- This tube turns with a rotor. It keeps the hot air feed, outside it, away from the control stick inside it, and guides the stick's slider.
- Datum: the tube's foot.
- Top: held in a 63.0 mm bore, 12 mm long, of an aluminium plenum that ends at 221.7 mm. Two 6 mm pins enter from opposite sides at 215.7 mm.
- Foot: runs 20 mm deep in a fixed socket of 63.9 mm bore. A PTFE seal (1.75 × 2.4 mm) and guide band (1.55 × 9.7 mm) have to fit there; sizes are radial room and width.
- Slider: phosphor bronze, 57.9 mm, working between 52 and 156 mm. Two 8 mm rollers at 104 mm, opposite each other, 45° from the slider's pins and, seen from above, 45° clockwise from the plenum's pins, keep it from turning.
- Side load: 1.1 kN at the slider's pins, which travel between 89 and 131 mm.
- Air 1.8 bar over ambient, up to 155 °C. Three a year.

I start from drawn 304 tube, 63.5 × 3.2 mm, which resists damp hot air and expands almost like the bronze slider. Taken as held at the top only, it sees about 15 MPa from the side load at its lowest point.

The bore is turned out to 58 mm for the first 157 mm, which gives the slider 0.1 mm clearance and ends 1 mm beyond its highest point. The rest stays as drawn.

Seal and band sit in two grooves on the foot, since that end can be turned from outside. The seal comes first, at 2.5 mm, and the band above it at 7 mm. Under the deeper groove 1.2 mm of wall remains.

The top is turned to 63.06 mm, a press fit in the plenum. When hot, the aluminium grows away by about 0.05 mm and nearly frees it, so two reamed cross holes take pins that hold it regardless. Two more take the 8 mm rollers.

CAD program (CadQuery, mm):

```python
"""Guide tube. Its foot runs in a fixed socket on a guide band, with a seal under it."""

import cadquery as cq

GUIDE_SEAL = (1.75, 2.4)
GUIDE_BAND = (1.55, 9.7)
HUB_Z = 1560
HUB_H = 80
HUB_PLATE_T = 12.7
PLENUM_D = 130
PLENUM_H = 94
PLENUM_TOP = 12
GIMBAL_Z = 1595
GUIDE_TUBE, GUIDE_BOTTOM, GUIDE_BORE = (63.5, 3.175), 1485, (58, 157)
SLIDER_Z = (-37, 25)
HUB_TOP = HUB_H / 2 + HUB_PLATE_T


def drill(body, d, z, azimuths):
    """Radial holes through the wall at height z, one at each azimuth."""
    hole = cq.Workplane("YZ", origin=(0, 0, z)).circle(d / 2).extrude(PLENUM_D / 2)
    for az in azimuths:
        body = body.cut(hole.rotate((0, 0, 0), (0, 0, 1), az))
    return body


GUIDE_TOP = HUB_Z + HUB_TOP + PLENUM_H
GUIDE_PIN_AZS = (90, 270)  # they hold the guide tube when the hot plenum lets go
KEY_AZS = (45, 225)
KEY_D = 8
SLOT_Z = sum(SLIDER_Z) / 2
GUIDE_SEAL_Z, GUIDE_BAND_Z, GUIDE_GAP = 2.5, 7, 0.2  # where the two grooves start; the tube's room in the socket, all round
GUIDE_SEAL_R, GUIDE_BAND_R = GUIDE_TUBE[0] / 2 + GUIDE_GAP - GUIDE_SEAL[0], GUIDE_TUBE[0] / 2 + GUIDE_GAP - GUIDE_BAND[0] - 0.03

r, bore, top = GUIDE_TUBE[0] / 2, GUIDE_TUBE[0] / 2 - GUIDE_TUBE[1], GUIDE_TOP - GUIDE_BOTTOM
groove = lambda z, floor, width: [(r, z), (floor, z), (floor, z + width), (r, z + width)]
grooves = groove(GUIDE_SEAL_Z, GUIDE_SEAL_R, GUIDE_SEAL[1]) + groove(GUIDE_BAND_Z, GUIDE_BAND_R, GUIDE_BAND[1])

# Half the section: (radius, z), with the end chamfers drawn in
profile = [
    (bore, GUIDE_BORE[1]),
    (GUIDE_BORE[0] / 2, GUIDE_BORE[1]),
    (GUIDE_BORE[0] / 2, 0.5),
    (GUIDE_BORE[0] / 2 + 0.5, 0),
    (r - 1, 0),
    (r, 1),
    *grooves,
    (r, top - PLENUM_TOP),
    (31.53, top - PLENUM_TOP),
    (31.53, top - 0.5),
    (31.53 - 0.5, top),
    (bore + 1, top),
    (bore, top - 1),
]
tube = cq.Workplane("XZ").polyline(profile).close().revolve(360, (0, 0), (0, 1))
tube = drill(tube, KEY_D - 0.02, GIMBAL_Z + SLOT_Z - GUIDE_BOTTOM, KEY_AZS)
tube = drill(tube, 5.98, top - PLENUM_TOP / 2, GUIDE_PIN_AZS)

result = tube
```
